Keep a soft hose from slipping off a luer fitting's barb under a 15 N pull and 0.5 bar. The hose is TPE, 3.2 mm bore and 6.35 mm outside. From the fitting's back face as datum, the barb runs 8.5 mm into the hose, with a 3.4 mm stem and a 4 mm crest at 4.5 mm, where the hose swells to about 6.8 mm. The part waits on the free hose while the fitting is pressed in, and is then pushed up against the back face, which is 11.2 mm across. Demand is 30,000 a year.

A hose slips off a barb by swelling, so I put a stiff ring round the crest; the 15 N hold needs a test. It is injection moulded in medical PP, which slides over the soft hose.

The bore is 6.25 mm, only 0.1 mm under the free hose, so the collar still slides along it. Over the 4 mm crest it leaves 1.13 mm for a wall that would be about 1.39 mm thick, a squeeze of about 19%. This bore runs from 1.5 to 5.5 mm from the back face and so covers the crest at 4.5 mm.

At the luer end, a cone from 7.4 mm leads over the 6.8 mm swelling. At the other end, a funnel 8.4 mm wide takes the hose in and lets it bend without a sharp edge. Two mould pins meet at the funnel's foot.

The collar is 10 mm long, which covers the whole barb, and 12 mm across, enough for fingers to push. Its outside has 1° of draft.

The part in CadQuery (millimetres):

```python
"""Collar. Its face at z = 0 lies against the luer. A funnel takes the line in, and a short cone leads over the barb."""

from math import radians, tan
import cadquery as cq

COLLAR_D, COLLAR_L, COLLAR_MOUTH_D = 12, 10, 8.4
COLLAR_BORE, COLLAR_GRIP_L = 6.25, 5.5  # slides on the free line, and squeezes its wall by a fifth on the barb's crest
COLLAR_ENTRY_D, COLLAR_ENTRY_L = 7.4, 1.5  # leads over the line where the barb swells it to 6.8
DRAFT = tan(radians(1))

wall = [
    (COLLAR_ENTRY_D / 2, 0),
    (COLLAR_D / 2, 0),
    (COLLAR_D / 2 - COLLAR_L * DRAFT, -COLLAR_L),
    (COLLAR_MOUTH_D / 2, -COLLAR_L),
    (COLLAR_MOUTH_D / 2 - 0.1, 2 - COLLAR_L),
    (COLLAR_BORE / 2, -COLLAR_GRIP_L),
    (COLLAR_BORE / 2, -COLLAR_ENTRY_L),
]

collar = (
    cq.Workplane("XZ")
    .polyline(wall)
    .close()
    .revolve(360, (0, 0, 0), (0, 1, 0))
    .faces("<Z")
    .edges()
    .fillet(0.5)
)

result = collar
```
